This is the floppy right ear of a plush puppy's head. Distances are from the head's middle plane, and heights are from the floor.

- It is sewn to the head near the crown, about 41 mm out and 213 mm high, where two head panels meet.
- Below that the head bulges to 50 mm out, between 158 and 177 mm high. The ear should hang beside it and not lie flat against it.
- Nothing may reach further than 85 mm out.
- Children pull and chew it, and it is pressed flat in its carton, so it should come back to shape.
- Nothing hard or sharp may be inside.
- Black, to match the head, and soft on both faces.
- Needed: 100,000 a year.

Both faces show, so the ear is two layers of short plush, each 2 mm thick, sewn round the edge. It is turned right side out through its root, which hides the seam, and the open root is then sewn to the head. The finished root opens only about 16 mm wide and 6 mm high: that is 37 mm round and holds about 110 mm² of cloth, while the two layers at their widest make 72 x 4 = 288 mm². So the edge seam is left open for about 40 mm across the top until the ear is turned. That is 80 mm round and holds about 510 mm², which leaves 222 mm² for the wadding, pressed to 222 / 72 = 3 mm as it passes. What the root does not need is closed by hand when the ear is sewn on.

It is about 72 mm wide and 79 mm high, and 13 mm thick in the middle, with soft wadding between the layers. An empty ear has nothing hard in it, but nothing holds its layers 9 mm apart either: once pressed flat in the carton it stays about 4 mm thick, and does not come back to shape. So a sheet of polyester wadding, about 10 mm thick when loose, lies between the layers and springs them apart again. It is cut to the ear's outline and caught in the edge seam so that it cannot bunch. The program draws cloth and wadding as one solid.

Above 165 mm it curls inward to meet the crown, so it leaves the head in a bend and hangs clear of the cheek. The front edge stands about 5 mm further out than the middle, which opens the ear toward the face. All of it stays within about 75 mm of the middle plane.

The layers are cut flat, with darts that give them the curl that plain cloth would lack.

The part in FreeCAD (millimetres):

```python
"""Right ear."""

import math

import FreeCAD as App
import Part
from FreeCAD import Vector

SHORT_PILE = 2  # thickness of the ear's short plush
TUFT = 0.65  # relief of the head's tufted pile; the ear takes 0.7 of it
EAR = [(-8, 215.5), (-20, 212), (-25, 204), (-28, 194), (-36, 180), (-43.5, 164), (-40, 153), (-30, 146), (-15, 142.5), (3, 146), (18, 153), (25, 165), (25, 180), (23, 194), (16, 205), (5, 213)]  # x, z, inside its plush
EAR_MIDDLE, EAR_Y, EAR_THICK, EAR_ROOT_Y = (-7, 178), -63.8, 9, -41  # the thickness is that of the wadding between the layers, 10 when loose
EAR_CURL, EAR_FLARE = (165, 58), 0.14  # above this height it curls to the crown, at this radius; its front edge stands further out
EYE_AT = (-50, 24, 179)
EYE_D = 14


def step_from(point, length, angle):
    return point[0] + length * math.cos(math.radians(angle)), point[1] + length * math.sin(math.radians(angle))


def evened(line, count):
    """So many equal steps along a line of points."""
    run = [0]
    for p, q in zip(line, line[1:]):
        run.append(run[-1] + (q - p).Length)
    points = []
    for k in range(count + 1):
        along = run[-1] * k / count
        i = min(sum(r <= along for r in run), len(line) - 1) - 1
        points.append(line[i] + (line[i + 1] - line[i]) * ((along - run[i]) / (run[i + 1] - run[i])))
    return points


def shifted(grid, amount):
    """The grid moved outward, square to its surface, by amount(point)."""
    out = []
    for i, points in enumerate(grid):
        before, after = grid[max(i - 1, 0)], grid[min(i + 1, len(grid) - 1)]
        out.append([p + (points[(k + 1) % len(points)] - points[k - 1]).cross(after[k] - before[k]).normalize() * amount(p) for k, p in enumerate(points)])
    return out


def tufts(p):
    """The lie of the pile in tufts: the same left and right, and trimmed round the eyes."""
    trimmed = min(1, (math.dist((p.x, abs(p.y), p.z), EYE_AT) / (1.5 * EYE_D)) ** 2)
    return TUFT * trimmed * (math.sin(0.34 * p.x + 1.2 * math.sin(0.17 * p.z)) * math.cos(0.28 * p.y)
                             + math.sin(0.31 * p.z + 1.2 * math.sin(0.18 * p.x) + math.cos(0.2 * p.y)) * math.cos(0.15 * p.x))


def roughened(grid, relief):
    """The grid with its relief, which dies out toward both ends."""
    calm = [min(1, i / 3, (len(grid) - 1 - i) / 3) for i in range(len(grid))]
    return [[p + (q - p) * share for p, q in zip(plain, rough)] for plain, rough, share in zip(grid, shifted(grid, relief), calm)]


def lofted(grid):
    wires = []
    for points in grid:
        curve = Part.BSplineCurve()
        curve.interpolate(Points=points, PeriodicFlag=True, Parameters=[float(k) for k in range(len(points) + 1)])
        wires.append(Part.Wire([curve.toShape()]))
    return Part.makeLoft(wires, True, False, False, 8)  # solid, smooth, open, up to degree 8


def flattened(points):
    count = len(points)
    origin = sum(points, Vector()) * (1 / count)
    normal = (points[0] - points[count // 2]).cross(points[count // 4] - points[-count // 4]).normalize()
    return [p - normal * (p - origin).dot(normal) for p in points]


def between(x=(-300, 300), y=(-300, 300), z=(-300, 300)):
    """The block between these bounds."""
    (x0, x1), (y0, y1), (z0, z1) = sorted(x), sorted(y), sorted(z)
    return Part.makeBox(x1 - x0, y1 - y0, z1 - z0, Vector(x0, y0, z0))


def ear_last(grow=0.0):
    """A flat pillow inside the ear's outline, curled at the top."""
    curve = Part.BSplineCurve()
    curve.interpolate(Points=[Vector(x, 0, z) for x, z in EAR], PeriodicFlag=True)
    edge = curve.toShape()
    middle, half, width = Vector(EAR_MIDDLE[0], 0, EAR_MIDDLE[1]), EAR_THICK / 2, 35
    section = evened([Vector(5, -half, 0), *(Vector(*step_from((width - half, 0), half, turn), 0) for turn in range(-90, 91, 5)), Vector(5, half, 0)], 36)

    def curled(p, depth):
        above = max(p.z - EAR_CURL[0], 0)
        outward = Vector(0, -1, above / EAR_CURL[1]).normalize()
        return Vector(p.x, EAR_Y + above ** 2 / 2 / EAR_CURL[1] + EAR_FLARE * (p.x - middle.x), p.z) + outward * depth

    outline = [edge.valueAt(edge.getParameterByLength(edge.Length * k / 72)) - middle for k in range(72)]
    pillow = roughened([[curled(middle + spoke * (s.x / width), s.y) for spoke in outline] for s in section], lambda p: 0.7 * tufts(p))
    first, *rings, last = shifted(pillow, lambda p: grow + SHORT_PILE)
    return lofted([flattened(first), *rings, flattened(last)])


def make_left_ear():
    """Two layers and the wadding between them, as one solid: sewn round the edge and turned through the root, which is then sewn to the head."""
    return ear_last().common(between(y=(-90, EAR_ROOT_Y)))


part = make_left_ear()

result = part.mirror(Vector(0, 0, 0), Vector(0, 1, 0))
Part.show(result)
```
